- Shields a limit switch that stands exposed at the corner of a robot working among steel bars.
- Switch body: 20 x 24 x 80. The lower half of its inner 24 x 80 side lies flat against a bumper's end. A sprung stem leaves the top and swings 10° each way.
- Two M4 through-screws cross the 20 mm thickness, 56 and 72 below the body's top, and clamp it to the bumper.
- Leads enter on the inner side, 14 and 32 below the top.
- Knocks come from outside, front and back: the cart can push with 230 N, and people drop bars.
- Wet, abrasive dust.
- Four per machine, 240 a year.

Three sides need cover and the fourth faces the bumper, so a plain channel does it. The switch's own two screws go through its back, and the guard costs no extra fastener.

I use 2 mm stainless 304. Bars will scrape it, and a coating would soon be gone. Its back lies flat on the switch, so a knock from outside spreads over the body. The sides stand 1.5 mm off, so a dent doesn't reach the switch at once.

The sides end 4 mm short of the bumper. The screws therefore clamp the switch and not the guard's edges, and the inner side stays open for the leads. The channel is 82 long, 2 mm more than the body, and shields its top edge. The top itself is open for the stem. Two folds and two 4.5 mm holes are all the work.

The part in CadQuery (millimetres):

```python
"""Feeler guard. A channel over the limit switch; x points outward, z up along the resting stem. z = 0 is the guard's top, 2 above the top of the switch's body."""

import cadquery as cq

SHEET = 2
CLEAR = {3: 3.4, 4: 4.5, 5: 5.5, 6: 6.6, 8: 8.4}  # ISO 273 clearance holes
SWITCH_SIZE = (20, 24, 80)
SWITCH_SCREWS = (-58, -74)


def block(x, y, length, r):
    """A block from x = -6 out to x and y to either side, its outward corners rounded."""
    return (
        cq.Workplane("XY", origin=(-6, 0, -length))
        .box(x + 6, 2 * y, length, centered=(False, True, False))
        .edges("|Z and >X")
        .fillet(r)
    )


x, y, length = (SWITCH_SIZE[0] + SHEET) / 2, SWITCH_SIZE[1] / 2 + 2.5, SWITCH_SIZE[2] + 2

guard = block(x + SHEET / 2, y + SHEET / 2, length, 2 * SHEET).cut(
    block(x - SHEET / 2, y - SHEET / 2, length, SHEET)
)
screw_holes = (
    cq.Workplane("YZ", origin=(x - SHEET, 0, 0))
    .pushPoints([(0, s) for s in SWITCH_SCREWS])
    .circle(CLEAR[4] / 2)
    .extrude(2 * SHEET)
)

result = guard.cut(screw_holes)
```
